Two planetary stages drive a small gripper, and each needs three of these wheels between a steel sun of 9 teeth and a fixed ring of 45, both module 0.3 and 20° with a profile shift of 0.4. The wheel turns on a hardened steel pin 1.5 mm across, 4.16 mm from the sun's axis, and the pin stands 2.3 mm out of its carrier. From the carrier's face to the next part above there is 2.4 mm. A tooth carries up to 4.7 N and the pin 9.2 N, in grease, with the highest speed on the pin about 9,600 rpm in short strokes. At 3,000 a year, it is the most numerous gear in the product; it is lowered into the ring along the axis, and a sun then comes down between the three.

A ball or needle bearing would crowd a wheel this small, so the wheel is its own bearing. Phosphor bronze runs well on a hardened pin in grease. The pressure is low: 9.2 N / (1.5 × 2.0 mm) = 3.1 MPa.

The ring and sun leave (45 − 9) / 2 = 18 teeth. Three such wheels, 6.0 mm across the tips, stand 1.2 mm apart. The width of 2.2 mm leaves 0.2 of end play in all. The bore is 1.53 mm, for 0.03 of running clearance. The sun is cut full, so 0.03 of backlash comes off this wheel's teeth.

It is turned from hard-drawn bar, reamed, then hobbed. Tips are chamfered 0.3 mm at both ends, so either face can go in first and the gears find each other on assembly.

CAD program (build123d, mm):

```python
"""Planet. Runs greased on its steel axle."""

from math import acos, cos, pi, radians, sin, tan
from typing import NamedTuple
from build123d import *

BACKLASH = 0.03


class Gear(NamedTuple):
    module: float
    teeth: int
    pressure_angle: float
    shift: float = 0
    backlash: float = BACKLASH

    @property
    def pitch_r(self):
        return self.module * self.teeth / 2

    @property
    def tip_r(self):
        return self.pitch_r + self.module * (1 + self.shift)

    @property
    def root_r(self):
        return self.tip_r - 2.25 * self.module


MODULE = 0.3
PRESSURE_ANGLE = 20
PLANET = Gear(MODULE, 18, PRESSURE_ANGLE)
PLANET_W = 2.2
PLANET_BORE = 1.53
TOOTH_LEAD_IN, GEAR_BORE_EDGE = 0.3, 0.1


def flanks(gear, root_r, tip_r, backlash):
    """Points on each involute flank in turn, anticlockwise; the first tooth lies on +x."""
    alpha = radians(gear.pressure_angle)
    base_r = gear.pitch_r * cos(alpha)
    thickness = gear.module * (pi / 2 + 2 * gear.shift * tan(alpha)) - backlash
    radii = [root_r + (tip_r - root_r) * k / 4 for k in range(5)]

    def point(tooth, side, r):
        roll = acos(min(base_r / r, 1))
        half = thickness / (2 * gear.pitch_r) + tan(alpha) - alpha - tan(roll) + roll
        angle = 2 * pi * tooth / gear.teeth + side * half
        return r * cos(angle), r * sin(angle)

    return [[point(tooth, side, r) for r in radii[::-side]] for tooth in range(gear.teeth) for side in (-1, 1)]


def toothed_outline(sides):
    with BuildSketch() as outline:
        with BuildLine():
            for side, following in zip(sides, sides[1:] + sides[:1]):
                Spline(side)
                RadiusArc(side[-1], following[0], -Vector(side[-1]).length)
        make_face()
    return outline.sketch


def gear_outline(gear):
    return toothed_outline(flanks(gear, gear.root_r, gear.tip_r, gear.backlash))


def tooth_lead_in(gear, z, size):
    """What a chamfer takes off the ends of the teeth at z; size is negative at a gear's upper end."""
    r, reach = gear.tip_r, abs(size)
    with BuildPart() as waste:
        with BuildSketch(Plane.XZ):
            Polygon((r - reach, z), (r + reach, z), (r + reach, z + 2 * size), align=None)
        revolve(axis=Axis.Z)
    return waste.part


gear = PLANET
width = PLANET_W
bore = PLANET_BORE

with BuildPart() as wheel:
    extrude(gear_outline(gear), width)
    Hole(bore / 2)
    chamfer(wheel.edges().filter_by(GeomType.CIRCLE).group_by(SortBy.RADIUS)[0], GEAR_BORE_EDGE)
    for z, way in ((0, 1), (width, -1)):
        add(tooth_lead_in(gear, z, way * TOOTH_LEAD_IN), mode=Mode.SUBTRACT)

result = wheel.part
```
